- The part slides in a holder, carries a suction cup at its front and passes the vacuum to it.
- Datum: the holder's rear face, with the part fully out.
- Holder: an 8 mm bush from 1 to 6.5 mm, then a 10.5 mm bore to the front face at 28 mm. The part moves in by 6 mm and must stop on that face.
- Rear: an M5 fitting with a 4 mm stud and a 0.5 mm gasket. The fitting's shoulder lies at the datum and is the outward stop.
- An acetal ring, 8 mm bore and 3 mm long, is pressed on from the rear, with its front end at 22.5 mm. A spring pushes it forward with up to 14.4 N.
- A fixed screw, 2.5 mm across, points at the axis at 25 mm. Its tip comes as close as 3.76 mm and must stop rotation.
- Front: a hollow M6 screw reaching 10.5 mm in, tightened to 1.5 N m, clamps a 14 mm washer on the end face at 38 mm. A 6 x 1 mm O-ring under the washer must seal.
- Side load: 5.25 N, 61 mm from the datum. 4,000 a year.

The front needs a spanner grip against 1.5 N m, so the part starts as 12 mm hexagon brass bar and only the rest is turned. C360 cuts cleanly where the walls are thin. It is nickel plated.

The hexagon begins at 34 mm, so after 6 mm of travel it lands on the holder's face. Behind it a 10 mm rod runs clear of the bore. The ring sits on an 8.03 mm seat against the rod's shoulder, and a 7.85 mm stem runs in the bush. Stem and seat are turned in one chucking to keep the bearings in line.

A keyway 2.6 mm wide takes the screw's tip over the whole stroke with 0.35 mm to spare at each end. Its floor, 3.6 mm from the axis, clears the longest screw and leaves 0.6 mm of brass over the M6 thread.

In the end face an O-ring seat 0.8 mm deep squeezes the 1 mm cord by a fifth. M5 and M6 holes meet to pass the air.

The part in build123d (millimetres):

```python
"""Plunger."""

from math import cos, radians, tan
from build123d import *

STROKE = 6  # of the sprung plungers
M5 = 5
M5_CORE = 4.2
M6 = 6
M6_CORE = 5
EDGE = 0.3  # broken edges and lead-ins
BODY_LENGTH = 28
COLLAR_LENGTH = 6
BUSH_BORE = 8
STOPPER_Z = BODY_LENGTH - COLLAR_LENGTH / 2
GASKET_THICK = 0.5
STEM_D, STEM_END = BUSH_BORE - 0.15, 22.5  # pressing and plating leave 0.07 of play in the bush
GUIDE_BORE = 8
GUIDE_LENGTH = 3
GUIDE_TIGHT = 0.03
GUIDE_Z = STEM_END - GUIDE_LENGTH
ROD_D = 10  # runs clear of the body
PLUNGER_HEX, HEX_LENGTH = (12, 11.6, 30), 4
HEX_Z = BODY_LENGTH + STROKE
PLUNGER_END = HEX_Z + HEX_LENGTH
REAR_THREAD, FRONT_THREAD, FRONT_DEPTH = 5, 12, 16
O_RING_SEAT_D = 8.4
O_RING_SEAT = 0.8
KEYWAY_WIDTH, KEYWAY_FLOOR, KEYWAY_SPARE = 2.6, 3.6, 0.3  # the longest stopper screw clears the floor
UNDER_TOP = (Align.CENTER, Align.CENTER, Align.MAX)


def half_section(points):
    """A sketch from (radius, z) corners, to be revolved about Z."""
    with BuildSketch(Plane.XZ) as section:
        Polygon(*points, align=None)
    return section.sketch


def hexagon(across_flats, z=0):
    """A hexagon at height z with two of its corners on X."""
    with BuildSketch(Plane.XY.offset(z)) as section:
        RegularPolygon(across_flats / 2, 6, major_radius=False)
    return section.sketch


def corner_chamfer(across_flats, face, angle):
    """The radius just outside a hexagon's corners, and how far its chamfer has dropped there."""
    reach = across_flats / 2 / cos(radians(30)) + 0.1
    return reach, (reach - face / 2) * tan(radians(angle))


def chamfered_hexagon(across_flats, face, angle, z0, z1):
    reach, drop = corner_chamfer(across_flats, face, angle)
    with BuildPart(mode=Mode.PRIVATE) as block:
        extrude(hexagon(across_flats, z0), z1 - z0)
        revolve(half_section([(0, z0), (face / 2, z0), (reach, z0 + drop), (reach, z1 - drop), (face / 2, z1), (0, z1)]), Axis.Z, mode=Mode.INTERSECT)
    return block.part


def drill_point(d):
    return d / 2 / tan(radians(59))


def tapped_hole(major, thread, core, depth):
    """What countersink, tap and drill take out below z = 0."""
    with BuildPart(mode=Mode.PRIVATE) as hole:
        revolve(half_section([(0, 0), (major / 2 + EDGE, 0), (major / 2, -EDGE), (major / 2, -thread), (core / 2, -thread), (core / 2, -depth),
                              (0, -depth - drill_point(core))]), Axis.Z)
    return hole.part


def plunger_outside():
    stem, seat, rod = STEM_D / 2, (GUIDE_BORE + GUIDE_TIGHT) / 2, ROD_D / 2
    return [(stem - EDGE, GASKET_THICK), (stem, GASKET_THICK + EDGE), (stem, GUIDE_Z - EDGE), (seat, GUIDE_Z), (seat, STEM_END),
            (rod - EDGE, STEM_END), (rod, STEM_END + EDGE), (rod, HEX_Z)]


rear_hole = tapped_hole(M5, REAR_THREAD, M5_CORE, PLUNGER_END - FRONT_DEPTH)
front_hole = tapped_hole(M6, FRONT_THREAD, M6_CORE, FRONT_DEPTH)
with BuildPart() as plunger:
    add(chamfered_hexagon(*PLUNGER_HEX, HEX_Z, PLUNGER_END))
    revolve(half_section([(0, GASKET_THICK), *plunger_outside(), (0, HEX_Z)]), Axis.Z)
    # The vacuum passes through, from the fitting's M5 thread to the cup screw's M6
    with Locations(Pos(0, 0, GASKET_THICK) * Rot(180, 0, 0)):
        add(rear_hole, mode=Mode.SUBTRACT)
    with Locations((0, 0, PLUNGER_END)):
        add(front_hole, mode=Mode.SUBTRACT)
        # Seat of the O-ring that shuts the way along the cup screw's thread
        Cylinder(O_RING_SEAT_D / 2, O_RING_SEAT, align=UNDER_TOP, mode=Mode.SUBTRACT)
    # Keyway for the tip of the stopper screw
    with BuildSketch(Plane.XZ.offset(KEYWAY_FLOOR)):
        with Locations((0, STOPPER_Z + STROKE / 2)):
            SlotCenterToCenter(STROKE + 2 * KEYWAY_SPARE, KEYWAY_WIDTH, rotation=90)
    extrude(amount=ROD_D, mode=Mode.SUBTRACT)

result = plunger.part
```
